Between the blower of a vacuum dock and the tub above it we need a soft, airtight joint that also holds the blower's top in the middle. One per dock, 50,000 a year.

Datum: the blower's flat steel top, on its axis. The blower is 100 mm across, with a plain rim more than 10 mm high, and its round eye is 34 mm wide. The tub's flat underside lies 6 mm above. From it a ring hangs down 11 mm round the blower, 105.7 mm inside, with a flared mouth. At the dock's rear the ring is open over a width of 36 mm. The tub has a grille of slots within 66 mm of diameter; no steel should lie bare under it except at the eye.

Suction inside the joint reaches 20 kPa. The blower runs at 32,000 rpm for short spells, gets warm, and must not touch the tub. The tub is lowered on from above.

A rubber cap over the blower's rim can seal, centre and cover at once. EPDM stands warmth and ages slowly; the cap is pressed in a mould.

Its skirt is 10 mm high and 97.8 mm inside, so it grips the 100 mm rim without glue. The skirt is 4.1 mm thick where the tub's ring, above its flared mouth, leaves 2.85 mm, so a band about 2 mm high is squeezed by about 30% and holds the blower in the middle. Where the ring is open nothing squeezes the skirt, so the blower settles about 0.3 mm toward the opening; it stays some 2.5 mm clear of the ring. The price is a stiffer path for vibration.

The seal itself is a tapered lip at a radius of about 37 mm, outside the grille's slots. It stands 6.8 mm high in the 6 mm gap, and its tip gives way by 0.8 mm as the tub comes down.

Inside the lip, a 1.5 mm skin covers the steel as far as the eye.

The model, in CadQuery:

```python
"""Blower seal. It also covers the blower's steel top, as far as the eye.

The origin is on the blower's axis, 118 mm below that top; z points up.
"""

import cadquery as cq

TUB_Z = 124
BLOWER_R = 50
BLOWER_TOP_Z = 118

r = BLOWER_R

# A profile of (radius, z) revolved about z.
result = (
    cq.Workplane("XZ")
    .polyline([
        (17, BLOWER_TOP_Z),
        (r - 1.1, BLOWER_TOP_Z),
        (r - 1.1, BLOWER_TOP_Z - 10),
        (r + 3, BLOWER_TOP_Z - 10),
        (r + 3, BLOWER_TOP_Z + 3),
        (40, BLOWER_TOP_Z + 3),
        (38.5, TUB_Z + 0.8),
        (35.5, TUB_Z + 0.8),
        (34, BLOWER_TOP_Z + 1.5),
        (17, BLOWER_TOP_Z + 1.5),
    ])
    .close()
    .revolve(360, (0, 0, 0), (0, 1, 0))
)
```
